The camera mast of a patrol robot stands on a short fixed post, which is your part. It also hides the mast's cables and carries two sockets.

Datum: the centre of its lower end, z up. Below is a flat aluminium plate, 104 wide and 6 thick, with a 46 cable hole centred on the datum; a slot 4 wide runs from it to the plate's front edge (-y) and drains the post. The joint is permanent. On top sits a mast seat whose shoulder, 64 square, must be at z = 138. Its spigot is 53.6 square and 16 long, with M4 threads in its left and right sides at y = ±18, 8 below the shoulder.

In the right-hand face (-x) we need an M16 socket at y = -6, z = 22, and an M12 socket at y = 17, z = 30. They go in from inside, with flanges of 20 and 15. Worst load: 35 N sideways on the cameras, 480 above the lower end. Rain and washing. 300 a year.

The push makes 35 N x 480 mm = 16.8 N m at the foot. A square tube of 60 x 3 has a section modulus of 12,400 mm³ and sees about 1.4 MPa, so strength decides nothing. The inside does: 54 square takes the 53.6 spigot with 0.4 of play and leaves room for both sockets and their cables. Flat faces also let the sockets seal, which a round tube would not.

So it is a stock 6063-T6 tube, sawn to 138 and drilled in a jig. It is welded to the plate all round, except across the 4 mm drain slot, which must stay open, then powder-coated. The weld softens the alloy, which does not matter at this stress.

Four 4.5 mm holes, 8 below the top, hold the seat from the sides, so no screw head stands in the way of the mast. The sockets get plain holes of 16.25 and 12.25. Both are low down, where the cables come up.

The part in CadQuery (millimetres):

```python
"""Column."""

import cadquery as cq

SIDES = (1, -1)
CLEAR = {3: 3.4, 4: 4.5, 5: 5.5, 6: 6.6}  # clearance holes
COLUMN_W = 60
COLUMN_WALL = 3
COLUMN_L = 138
SPIGOT_L = 16
ROUND_SOCKETS = {8: (12, 1, 8, 15, 10), 12: (16, 1.5, 10, 20, 13)}  # thread, pitch, nose, flange and tail

SEAT_SCREWS = [(b * 18, -SPIGOT_L / 2) for b in SIDES]
COLUMN_SOCKETS = {12: (-6, 22), 8: (17, 30)}  # for the servos and the camera


def square_bar(width, radius):
    return cq.Workplane("XY").rect(width, width).extrude(COLUMN_L).edges("|Z").fillet(radius)


column = square_bar(COLUMN_W, COLUMN_WALL + 1).cut(square_bar(COLUMN_W - 2 * COLUMN_WALL, 1))

screw_holes = (
    cq.Workplane("YZ", origin=(0, 0, COLUMN_L))
    .pushPoints(SEAT_SCREWS)
    .circle(CLEAR[4] / 2)
    .extrude(COLUMN_W, both=True)
)
column = column.cut(screw_holes)

for size, (y, z) in COLUMN_SOCKETS.items():
    socket_hole = (
        cq.Workplane("YZ", origin=(-COLUMN_W / 2, y, z))
        .circle((ROUND_SOCKETS[size][0] + 0.25) / 2)
        .extrude(8, both=True)
    )
    column = column.cut(socket_hole)

result = column
```
